A small winch is built between two upright end plates, 238 mm apart. This part ties their left upper corners and carries equipment. Two a year.

Datum: midway between the plates, at their left edge and level with their top; x runs inward, y forward.
- End plates: M4 screws at x = 6 and 20, 5 mm below the top, reaching 10 mm in.
- A 2 mm sheet lies on top. Above it a junction box is held by three M4 screws from below, at x = 18, y = -38, 17 and 62.
- Air valve on the left side: two M4 screws at y = -97 and -79, 5 mm below the top.
- Cable bracket underneath: two M4 screws at x = 6 and 22, y = 1.
- Nothing may stand above the top or left of the edge. Inward, 65 mm is free.
- Equipment under 2 kg; outdoors.

Threads, not bending, set this bar's size: under 2 kg on a 238 mm span is little. Screws enter from both ends, the left edge and below, so a solid bar suits better than folded sheet, which would need a nut at each place.

I take 6061-T6 flat bar, 36 × 10 mm. An M4 thread along the middle of the 10 mm thickness keeps 3 mm of metal above and below. The 36 mm width holds both end screws, so the plates cannot twist about a single one, and leaves 14 mm beyond the innermost bracket screw.

The end threads are 11.5 mm deep for 10 mm of screw. The junction box's screws pass through from below, with their heads sunk 2 mm. The bracket's threads go right through.

The bar is milled to length because that length sets the distance between the plates.

The model, in build123d:

```python
"""Left tie bar. Its left edge lies at x = -163 and its top at z = 5; y = 0 is midway between the end plates, which the constants call WINCH_Y."""

from build123d import *

COARSE = {3: 0.5, 4: 0.7, 5: 0.8, 6: 1.0, 8: 1.25, 10: 1.5, 12: 1.75}
CLEAR = {3: 3.4, 4: 4.5, 5: 5.5, 6: 6.6, 8: 9.0, 10: 11.0}
SUNK = {3: 6.5, 4: 8.0, 5: 10.0, 6: 11.0, 8: 14.0, 10: 18.0}
CLIP_AT = (-241, 22)
BRACKET_SCREWS = (-157, -141)
REAR_Y, FRONT_Y, PLATE_T = -108, 150, 10
IN_REAR, IN_FRONT = REAR_Y + PLATE_T, FRONT_Y - PLATE_T
WINCH_Y, INSIDE = (REAR_Y + FRONT_Y) / 2, IN_FRONT - IN_REAR
LEFT_X = -163
TIE_T = 10
LEFT_TIE = (LEFT_X, -127)
LEFT_TIE_SCREWS = (-157, -143)
BOX_X = -136
BOX_Y = 33
BOX_SCREWS, BOX_SCREW_SINK = [(-9, y) for y in (-50, 5, 50)], 2  # from below, into blind inserts
VALVE_SCREWS = (-76, -58)
DOWN = (Align.CENTER, Align.CENTER, Align.MAX)
X, Y, Z = Vector(1, 0, 0), Vector(0, 1, 0), Vector(0, 0, 1)


def at(origin, z=Z, x=None):
    """A place whose own z points along z."""
    z = Vector(z)
    return Location(Plane(origin, x or (Y if abs(z.X) > 0.99 else Y.cross(z) if abs(z.Y) < 0.99 else X), z))


def on(z, points):
    return [Location((x, y, z)) for x, y in points]


def drilled(places, d, depth):
    with Locations(*places):
        Cylinder(d / 2, depth, align=DOWN, mode=Mode.SUBTRACT)


def tapped(places, d, depth, blind=True):
    """A coarse thread; a blind one is drilled three pitches deeper."""
    drilled(places, d, depth)
    if blind:
        drilled(places, d - COARSE[d], depth + 3 * COARSE[d])


def counterbored(places, d, sink, depth):
    drilled(places, SUNK[d], sink)
    drilled(places, CLEAR[d], depth)


def tie_bar(span, screws, thickness):
    with Locations((span[0], 0, 0)):
        Box(span[1] - span[0], INSIDE, thickness, align=(Align.MIN, Align.CENTER, Align.CENTER))
    tapped([at((x, s * INSIDE / 2, 0), Y * s) for x in screws for s in (-1, 1)], 4, 11.5)


with BuildPart() as bar:
    tie_bar(LEFT_TIE, LEFT_TIE_SCREWS, TIE_T)
    counterbored([at((BOX_X + x, BOX_Y + y - WINCH_Y, -TIE_T / 2), -Z) for x, y in BOX_SCREWS], 4, BOX_SCREW_SINK, TIE_T)
    tapped([at((LEFT_X, y - WINCH_Y, 0), -X) for y in VALVE_SCREWS], 4, 9)
    tapped(on(TIE_T / 2, [(x, CLIP_AT[1] - WINCH_Y) for x in BRACKET_SCREWS]), 4, TIE_T, blind=False)

result = bar.part
```
